- Spacer between the output bearing and the ring gear of a robot joint. It holds the gear concentric and passes its reaction torque on: 278 Nm in a brake stop.
- Datum: the bearing's rear face. The gear's front face lies 21 mm behind it.
- Both neighbours have a pilot of 66.99 mm that reaches 2 mm into this part.
- Sixteen M4 tie screws on a 75 mm circle, the first at 11.25°, pass through all three. A 5 mm dowel at 0° clocks them.
- A thin flexing gear cup, 62.4 mm across, works inside. The whole stack slides into the housing through an 85 mm bore.
- Greased, closed space.
- Yearly need: 900.

Any error in this ring goes straight into the tooth mesh, so its two faces must be parallel and its bore true. It is C45, turned from tube, drilled, ground and blackened. Steel also grows with the steel bearing and gear as the joint warms.

One straight 67 mm bore takes both pilots in a single cut, so they can't be offset from each other. It leaves 2.3 mm round the gear cup. The outside is 84.6 mm, which passes the housing's bore with 0.2 mm to spare all round, because the pilots alone should centre it.

Torque passes by friction at the faces. For 278 Nm each screw must clamp with 278 / (16 x 0.15 x 0.0375) = 3.1 kN, which an M4 gives. The 8.8 mm wall leaves at least 1.7 mm beside the 4.5 mm screw holes. The dowel hole is 5.1 mm and only clocks.

The part in CadQuery (millimetres):

```python
"""Large gear carrier. Its z starts at the housing's front face; the bearing's rear face, the brief's datum, is at z = 18."""

import cadquery as cq

LEAD = 0.5  # lead-in chamfer
BREAK = 0.3
CLEAR = {2: 2.4, 2.5: 2.9, 3: 3.4, 4: 4.5, 5: 5.5, 6: 6.6, 8: 9, 10: 11}

seat = 85
ring_top = 18
fix_count, fix_circle = 16, 75
guide = (5, 50)
tie_m = 4
cup_foot, cup_length = 16, 31.5
gear_pilot, gear_width = 67, 10

cup_top = cup_foot + cup_length
nose = cup_top + 0.5
gear_top = nose + 1
gear_foot = gear_top - gear_width

d = seat - 0.4
length = gear_foot - ring_top
face = cq.Workplane("XY", origin=(0, 0, ring_top))

carrier = (
    face.circle(d / 2).circle(gear_pilot / 2).extrude(length)
    .edges("%CIRCLE").edges(cq.selectors.RadiusNthSelector(0)).chamfer(BREAK)
    .edges("%CIRCLE").edges(cq.selectors.RadiusNthSelector(-1)).chamfer(LEAD)
)

# tie screw holes
tie_holes = (
    face.polarArray(fix_circle / 2, 180 / fix_count, 360, fix_count)
    .circle(CLEAR[tie_m] / 2)
    .extrude(length)
)

# guide dowel hole
guide_hole = face.center(fix_circle / 2, 0).circle((guide[0] + 0.1) / 2).extrude(length)

result = carrier.cut(tie_holes).cut(guide_hole)
```
